A thumb-turned worm sets the jaw of a large wrench and holds it there.

- It sits between two walls 35 mm apart, on a fixed 9.85 mm pin. The space behind it ends 17 mm from the pin's axis.
- The head around it is up to 28 mm thick, centred on the pin; the thumb must reach the worm from both faces, wet or greasy.
- It drives a rack on a 15.8 mm round slide, whose axis is 19.5 mm from the pin's. Pitch 9 mm, right-hand, slant 5.9°, flanks 20°; gaps 1.9 mm wide at the bottom, 16.6 mm from the pin's axis.
- To go in along the slanted teeth it needs 0.8 mm of end play.
- A 14 mm spring round the pin takes up this play with 43 N at a length of 9.8 mm, from the first wall.
- At 65 mm of jaw opening the last gap is centred 12.5 mm from the first wall. The slide is uncut beyond it and must stop the worm within 2 mm more.
- Worst thrust: 43.3 kN toward the second wall. It must not turn under it.

Yearly need: 20,000.

Almost everything here is round about one axis, so the worm is turned from 42CrMo4 bar, then hardened and chrome plated. It is 34.2 mm long, which leaves the 0.8 mm of play.

At 32 mm across, it stands 2 mm out of each face of the head and reaches 4.4 mm into the rack. One start of 9 mm lead gives 5.9° at mid-mesh, below the 8.5° at which steel starts to slip at a friction of 0.15. The thread is 27 mm long, three leads, so up to three teeth share the thrust. Eighty straight knurl grooves, 0.3 mm deep, give the thumb hold.

The hubs are 22 mm across and clear the slide by 0.6 mm. The end toward the second wall keeps its full face of 302 mm², which holds the mean pressure to about 150 MPa. The other end has a recess of 15 x 9 mm for the spring.

The thread's feather edges are milled off. That leaves a blunt start, which butts against the uncut slide as the opening stop.

The model, in CadQuery:

```python
"""Worm.

z runs along the pin from the recessed end, which stands 0.8 mm off the first wall; +X points to the rack.
The constants with _X in their names are places along the pin, counted from the fixed jaw's face, 36 mm before the first wall.
"""

from math import asin, cos, degrees, radians, sin, sqrt, tan
import cadquery as cq

WINDOW_X0 = 36
WINDOW_X1 = 71
WORM_D, ROOT_D, HUB_D, LEAD, CREST_W, FLANK = 32, 22.5, 22, 9, 2, 20
END_PLAY = 0.8  # taken up by the spring; it lets the worm slide in along the rack's slanted teeth
WORM_X, WORM_L = WINDOW_X0 + END_PLAY, WINDOW_X1 - WINDOW_X0 - END_PLAY
CREST_X, THREAD_X0, THREAD_X1 = 47, 41, 68  # the first crest that stands in the rack, and the ends of the thread
BLUNT_R, BLUNT_L, BLUNT_ARC = 3, 3, 95  # the thread's feather edges are milled off
BLUNT_REACH = HUB_D / 2 + BLUNT_R + 0.1  # the cutter just clears the hub
KNURLS, KNURL_DEPTH = 80, 0.3
RECESS_D, RECESS_L = 15, 9
BORE_D = 10


def slope(angle):
    return tan(radians(angle))


def polar(radius, angle):
    return radius * cos(radians(angle)), radius * sin(radians(angle))


def cylinder(diameter, length):
    return cq.Workplane("XY").circle(diameter / 2).extrude(length)


ROOT_W = LEAD - CREST_W - (WORM_D - ROOT_D) * slope(FLANK)
CREST_Z, THREAD_Z0, THREAD_Z1 = (x - WORM_X for x in (CREST_X, THREAD_X0, THREAD_X1))


def blunt_cut(z, way):
    """Where the crest runs into the end plane at z: in along the blunt face, then round the hub under the feather edge."""
    face = 360 * (z - CREST_Z) / LEAD
    first = way * degrees(asin(BLUNT_R / BLUNT_REACH))
    middle, last = first + way * BLUNT_ARC / 2, first + way * BLUNT_ARC
    inner, outer = BLUNT_REACH - BLUNT_R, BLUNT_REACH + BLUNT_R
    x0, x1 = sqrt(BLUNT_REACH**2 - BLUNT_R**2), WORM_D / 2 + 2 * BLUNT_R
    return (
        cq.Workplane("XY")
        .moveTo(*polar(inner, first))
        .threePointArc(polar(inner, middle), polar(inner, last))
        .tangentArcPoint(polar(outer, last), relative=False)
        .threePointArc(polar(outer, middle), polar(outer, first))
        .tangentArcPoint(polar(inner, first), relative=False)
        .close()
        .extrude(BLUNT_L, both=True)
        .pushPoints([((x0 + x1) / 2, way * BLUNT_R)])
        .slot2D(x1 - x0 + 2 * BLUNT_R, 2 * BLUNT_R)
        .extrude(BLUNT_L, both=True)
        .rotate((0, 0, 0), (0, 0, 1), face)
        .translate((0, 0, z))
    )


start, deep = CREST_Z - 1.5 * LEAD, (WORM_D - ROOT_D) / 2 + 0.5
root_z, top_z = ROOT_W / 2, ROOT_W / 2 + deep * slope(FLANK)
helix = cq.Wire.makeHelix(LEAD, LEAD, ROOT_D / 2, center=cq.Vector(0, 0, start))
groove = (
    cq.Workplane("XZ")
    .polyline(
        [
            (ROOT_D / 2, start - root_z),
            (ROOT_D / 2 + deep, start - top_z),
            (ROOT_D / 2 + deep, start + top_z),
            (ROOT_D / 2, start + root_z),
        ]
    )
    .close()
    .sweep(helix, isFrenet=True)
)

worm = (
    cq.Workplane("XY", origin=(0, 0, THREAD_Z0))
    .circle(WORM_D / 2)
    .extrude(THREAD_Z1 - THREAD_Z0)
    .polarArray(WORM_D / 2, 0, 360, KNURLS)  # straight knurl
    .polygon(4, 2 * KNURL_DEPTH)
    .cutBlind(THREAD_Z1 - THREAD_Z0)
)
for turn in range(int(WORM_L / LEAD) + 2):
    worm = worm.cut(groove.translate((0, 0, turn * LEAD)))
for z, way in ((THREAD_Z0, -1), (THREAD_Z1, 1)):  # blunt ends
    worm = worm.cut(blunt_cut(z, way))

result = (
    worm.union(cylinder(HUB_D, WORM_L))
    .cut(cylinder(BORE_D, WORM_L))
    .cut(cylinder(RECESS_D, RECESS_L))
)
```
